A servo steers the jet of a model boat through this rod, which slides 5.35 mm each way in a straight line. It carries up to 6.7 N, push or pull, partly in fresh water.

Zero is the transom's outer face, on the rod's line. Inside the boat, a clamp with a 1.1 mm hole grips the rod by two grub screws at 43.6 and 47.6 mm forward. The hole runs from 40.6 to 50.6 mm. A greased tube guides the rod through the transom, from 9.6 mm forward to 0.4 mm aft, with a 1.1 mm bore.

Outside, 15 mm aft, the rod must drive a flat tiller. The tiller is 2.4 mm thick, its top lies 1.6 mm below the rod's line, and it has an upright slot 1.1 mm wide. It turns up to 26 degrees each way. The rod must stay in the slot without any loose part.

The guide, the clamp and the slot all suit 1 mm wire. I bend the hook from the rod itself, so there is no clip to lose. A Z-bend drops 5.6 mm through the tiller's slot and then runs 5 mm aft beneath it, which keeps the rod from jumping out.

The bends have a radius of 1.5 mm. That leaves 2.6 mm of straight wire between them, just enough for the 2.4 mm tiller to bear on a straight piece. The front end is plain and reaches 49.5 mm ahead of the transom, past both grub screws.

Hard over, the turned tiller also pushes the hook sideways with 6.7 x tan 26° = 3.3 N, up to 20 mm behind the guide. With the 2.8 mm drop to the tiller's middle, that bends the rod with √(65² + 19²) = 68 N·mm, or 68 / 0.098 = 690 MPa. Soft wire would take a set. Hard spring wire of grade 301 bears it and doesn't rust. Tumbling takes off the burrs that would scratch the guide.

CAD program (OpenSCAD, mm):

```openscad
// Pushrod. Origin at the front end; a Z-bend holds it in the tiller.

$fn = 96;

PIVOT_X = 15;
ROD_D = 1;
ROD_FRONT = -49.5;
ROD_BEND = 1.5;
ROD_HOOK = 5.6;
ROD_TAIL = 5;

length = PIVOT_X - ROD_FRONT;
eps = 0.01;

// Straight run along +x, starting at the origin.
module run(l) {
    rotate([0, 90, 0])
        cylinder(d = ROD_D, h = l);
}

// Quarter bend about the y axis, from angle a in the XZ plane.
module bend(a) {
    rotate([90, 0, 0])
        rotate([0, 0, a])
            rotate_extrude(angle = 90)
                translate([ROD_BEND, 0])
                    circle(d = ROD_D);
}

module rod() {
    union() {
        run(length - ROD_BEND + eps);

        translate([length - ROD_BEND, 0, -ROD_BEND])
            bend(0);

        translate([length, 0, -ROD_HOOK + ROD_BEND - eps])
            cylinder(d = ROD_D, h = ROD_HOOK - 2 * ROD_BEND + 2 * eps);

        translate([length + ROD_BEND, 0, -ROD_HOOK + ROD_BEND])
            bend(180);

        translate([length + ROD_BEND - eps, 0, -ROD_HOOK])
            run(ROD_TAIL - ROD_BEND + eps);
    }
}

rod();
```
